Here the servo's torque reaches the horn: 1.2 N·m, plus 80 N sideways near the tip, at z 15.5. z 0 is the lower bearing's lower face, on the output axis.

- Lower bearing, 6 × 10 × 2.5 mm, on a fixed post from below. Upper bearing, 6 × 10 × 3 mm, from z 8.3. Allow 0.15 mm of float.
- Driving pinion: 11 teeth, module 0.5, 20°, shift +0.4, 10.5 mm away, z 1.95 to 6.05. Above it a Ø14.08 mm wheel turns on the same axis.
- Horn: 25-tooth spline, Ø5.96 mm, M3 screw, above z 13.3; tip at z 16.5.
- Sensor coupling: Ø5.2 mm with one flat 1.9 mm off axis, and crush ribs out to Ø5.5 mm, or 2.05 mm off axis on the flat, z 2.7 to 4.7, turning with the gear.
- A Ø2 × 4 mm stop pin, 5.5 mm off axis and opposite that flat, reaches z 7.5.
- Room radius 8.5 mm. Two ribs of the case, which stop the pin, reach down to z 6.0 over the wheel.

7,000 a year.

A blind socket with a flat takes a rotary broach, and the spline is fine. Metal injection moulding gives both with the blank, and the pin hole too. The M3 thread is tapped, the wheel hobbed, and the bearing seats ground after hardening.

The mesh force of 155 N stresses the flanks to about 1,560 MPa at stall, which calls for case-hardened 16MnCr5. The 31-tooth wheel is 3.7 mm wide and Ø16.1 mm. At the threaded spline, Ø5.34 over Ø3 mm, the torque gives only 45 MPa.

The lower bearing sits inside the gear, in a Ø9.99 mm seat, which keeps the two bearings far apart. The Ø5.995 mm journal slides into the upper one. Below it the shaft is Ø6.6 mm, 0.16 mm clear of the neighbouring wheel.

The weak spot is the stop pin's hole, which leaves 0.4 mm to the nearest tooth root.

The part in build123d (millimetres):

```python
"""Output gear. Wheel, journal and spline in one piece. z 0 is the underside of the skirt, 0.2 mm above the brief's z 0."""

import math
from build123d import *

CASE_W = 20
COVER_H, MIDDLE_H, TOP_H = 4.2, 17.4, 12.4
JOINT_GAP = 0.4
SCREW_HEAD_H = 1.6
REBATE_DEPTH = 0.8
STEP_H = 1
BOSS_ROOF, SEAT_LEAD = 0.8, 0.2
POST_SHOULDER_H = 1.5
RELIEF_H = 1.2
Z_COVER = SCREW_HEAD_H - RELIEF_H
Z_MIDDLE = Z_COVER + COVER_H + JOINT_GAP
Z_TOP = Z_MIDDLE + MIDDLE_H + JOINT_GAP
Z_DECK = Z_TOP + REBATE_DEPTH
UPPER_BEARING = (6, 10, 3, 7.2, 8.8)  # MR106ZZ
LOWER_BEARING = (6, 10, 2.5, 7.2, 8.8)  # MR106
RING_RELIEF = 0.2  # a seat's floor touches the outer ring only
BEARING_PRESS, BEARING_SLIP = 0.01, 0.005  # outer rings are pressed in; inner rings slide on by hand, between shoulders
OUT_SEAT_D = LOWER_BEARING[1] - BEARING_PRESS
OUT_FLOAT = 0.15  # of the output gear between them
JOURNAL_D = UPPER_BEARING[0] - BEARING_SLIP
Z_LOWER_BEARING = Z_DECK + POST_SHOULDER_H
Z_UPPER_BEARING = Z_TOP + TOP_H + 2 * STEP_H - BOSS_ROOF - UPPER_BEARING[2]
MESH_4 = (0.5, 11, 31, 0.4, 0.015)
PINION_THINNING = 0.01  # the rest of a mesh's backlash comes off its wheel
PRESSURE_ANGLE = 20
ROOT_ROUND = 0.2
TIP_CLEAR = 0.02  # the hob passes over the tips, which keep their moulded diameter
OUT_WHEEL_W = 3.7
LEAD_IN = 0.1
SPLINE_TEETH, SPLINE_D, SPLINE_ROOT_D = 25, 5.96, 5.34  # 25T servo spline, with 90 degree grooves
SPLINE_L, SPLINE_EDGE, SPLINE_SHOWS, SPLINE_RUN_OUT = 3.6, 0.5, 3.4, 0.7  # the grooves flare out at the spline's foot
HORN_SCREW_D, HORN_THREAD_DEPTH, HORN_DRILL_D, HORN_DRILL_DEPTH = 3, 6, 2.5, 7.5  # for the M3 horn screw
SKIRT_D, SKIRT_H, SKIRT_ABOVE, SHOULDER_D = 12, 1.8, 0.2, 6.6
SOCKET_D, SOCKET_FLAT, SOCKET_R, SOCKET_DEPTH = 5.4, 0.7, 1.3, 2  # one flat, opposite the stop pin
STOP_RADIUS, STOP_HOLE_DEPTH = 5.5, 2.2
PIN_D = 2
Z_OUTPUT = Z_LOWER_BEARING + SKIRT_ABOVE
OUT_SEAT_DEPTH = LOWER_BEARING[2] - SKIRT_ABOVE
OUT_SHOULDER_Z = Z_UPPER_BEARING - OUT_FLOAT - Z_OUTPUT
JOURNAL_END = OUT_SHOULDER_Z + OUT_FLOAT + UPPER_BEARING[2]
OUT_H = Z_TOP + TOP_H + 3 * STEP_H + SPLINE_SHOWS - Z_OUTPUT
UP = (Align.CENTER, Align.CENTER, Align.MIN)
DOWN = (Align.CENTER, Align.CENTER, Align.MAX)


def wheel_of(mesh):
    return mesh[0], mesh[2], -mesh[3], round(mesh[4] - PINION_THINNING, 3)


def tip_d(gear):
    module, teeth, shift, _ = gear
    return module * (teeth + 2 + 2 * shift)


def polar(radius, angle):
    return radius * math.cos(angle), radius * math.sin(angle)


def level(z):
    return Plane.XY.offset(z)


def tooth_outline(gear, outside=None, play=0.0, lift=0.0):
    """Involute teeth with round roots, one on +x, cut off at the outside diameter. play thickens them; lift raises the roots, in modules."""
    module, teeth, shift, thinning = gear
    alpha, pitch = math.radians(PRESSURE_ANGLE), module * teeth / 2
    base, root, tip = pitch * math.cos(alpha), pitch - module * (1.25 - shift - lift), (outside or tip_d(gear)) / 2
    thick = module * (math.pi / 2 + 2 * shift * math.tan(alpha)) - thinning + 2 * play

    def half_angle(r):
        roll = math.acos(min(base / r, 1))
        return thick / (2 * pitch) + math.tan(alpha) - alpha - math.tan(roll) + roll

    foot = root + (0 if lift else ROOT_ROUND * module)
    radii = [foot + (tip - foot) * k / 4 for k in range(5)]
    with BuildSketch() as outline:
        with BuildLine():
            for k in range(teeth):
                at, step = 2 * math.pi * k / teeth, 2 * math.pi / teeth
                rising = [polar(r, at - half_angle(r)) for r in radii]
                falling = [polar(r, at + half_angle(r)) for r in reversed(radii)]
                Spline(*rising)
                ThreePointArc(rising[-1], polar(tip, at), falling[0])
                Spline(*falling)
                ThreePointArc(falling[-1], polar(root, at + step / 2), polar(foot, at + step - half_angle(foot)))
        make_face()
    return outline.sketch


def d_outline(d, flat, corner=0.0):
    """A round with one flat, on +x, which fits one way only."""
    with BuildSketch() as outline:
        Circle(d / 2)
        with Locations((d / 2 - flat, 0)):
            Rectangle(d, 2 * d, align=(Align.MIN, Align.CENTER), mode=Mode.SUBTRACT)
        if corner:
            fillet(outline.vertices().group_by(Axis.X)[-1], corner)
    return outline.sketch


def socket_outline(inset=0.0):
    return d_outline(SOCKET_D - 2 * inset, SOCKET_FLAT, SOCKET_R - inset)


def spline_corners():
    """The corners of the spline's 25 grooves, carried just past its tips."""
    root, groove = SPLINE_ROOT_D / 2, (SPLINE_D - SPLINE_ROOT_D) / 2 + TIP_CLEAR
    corners = [Vector(root + groove, -groove), Vector(root, 0), Vector(root + groove, groove)]
    return [tuple(corner.rotate(Axis.Z, 360 * k / SPLINE_TEETH))[:2] for k in range(SPLINE_TEETH) for corner in corners]


def turned(profile):
    """A solid of revolution about z, from (diameter, z) corners."""
    with BuildPart() as blank:
        with BuildSketch(Plane.XZ) as section:
            Polygon(*[(d / 2, z) for d, z in profile], align=None)
        revolve(section.sketch, Axis.Z)
    return blank.part


def output_blank(stock=0.0):
    """The output gear before its wheel and thread are cut, with stock on the journal, its shoulder and the bearing seat."""
    wheel_d, top, relief = tip_d(wheel_of(MESH_4)), SKIRT_H + OUT_WHEEL_W, OUT_SEAT_DEPTH + RING_RELIEF
    journal, shoulder, seat = JOURNAL_D + 2 * stock, OUT_SHOULDER_Z + stock, OUT_SEAT_D - 2 * stock
    shaft = turned([(0, 0), (SKIRT_D, 0), (SKIRT_D, SKIRT_H), (wheel_d, SKIRT_H), (wheel_d, top), (SHOULDER_D, top), (SHOULDER_D, shoulder), (journal, shoulder),
                    (journal, JOURNAL_END), (SPLINE_D, JOURNAL_END), (SPLINE_D, OUT_H - SPLINE_EDGE), (SPLINE_D - 2 * SPLINE_EDGE, OUT_H), (0, OUT_H)])
    socket = socket_outline()
    with BuildPart() as blank:
        add(shaft)
        # spline, whose grooves run out at its foot
        with BuildSketch(level(OUT_H)):
            Circle(SPLINE_D)
            Polygon(*spline_corners(), align=None, mode=Mode.SUBTRACT)
        extrude(amount=-SPLINE_L, mode=Mode.SUBTRACT)
        with Locations((0, 0, OUT_H - SPLINE_L)):
            Cone(SPLINE_D / 2 - TIP_CLEAR, SPLINE_ROOT_D / 2 - TIP_CLEAR, SPLINE_RUN_OUT, align=UP)
        # seat of the lower bearing, and the socket for the sensor coupling
        Cylinder(seat / 2, OUT_SEAT_DEPTH, align=UP, mode=Mode.SUBTRACT)
        Cone(OUT_SEAT_D / 2 + SEAT_LEAD, seat / 2, SEAT_LEAD + stock, align=UP, mode=Mode.SUBTRACT)
        Cylinder(LOWER_BEARING[4] / 2, relief, align=UP, mode=Mode.SUBTRACT)
        extrude(socket, relief + SOCKET_DEPTH, mode=Mode.SUBTRACT)
        chamfer(blank.faces().filter_by(Plane.XY).filter_by_position(Axis.Z, relief - LEAD_IN, relief + LEAD_IN)[0].inner_wires()[0].edges(), SEAT_LEAD)
        with Locations((-STOP_RADIUS, 0, top)):
            Cylinder(PIN_D / 2, STOP_HOLE_DEPTH, align=DOWN, mode=Mode.SUBTRACT)
    return blank.part


blank, teeth = output_blank(), tooth_outline(wheel_of(MESH_4), tip_d(wheel_of(MESH_4)) + TIP_CLEAR)
with BuildPart() as gear:
    add(blank)
    with BuildSketch(level(SKIRT_H)):
        Circle(CASE_W)
        add(teeth, mode=Mode.SUBTRACT)
    extrude(amount=OUT_WHEEL_W, mode=Mode.SUBTRACT)
    with Locations((0, 0, OUT_H)):
        CounterSinkHole(HORN_SCREW_D / 2, HORN_SCREW_D / 2 + SEAT_LEAD, HORN_THREAD_DEPTH, 90)
        Cylinder(HORN_DRILL_D / 2, HORN_DRILL_DEPTH, align=DOWN, mode=Mode.SUBTRACT)

result = gear.part
```
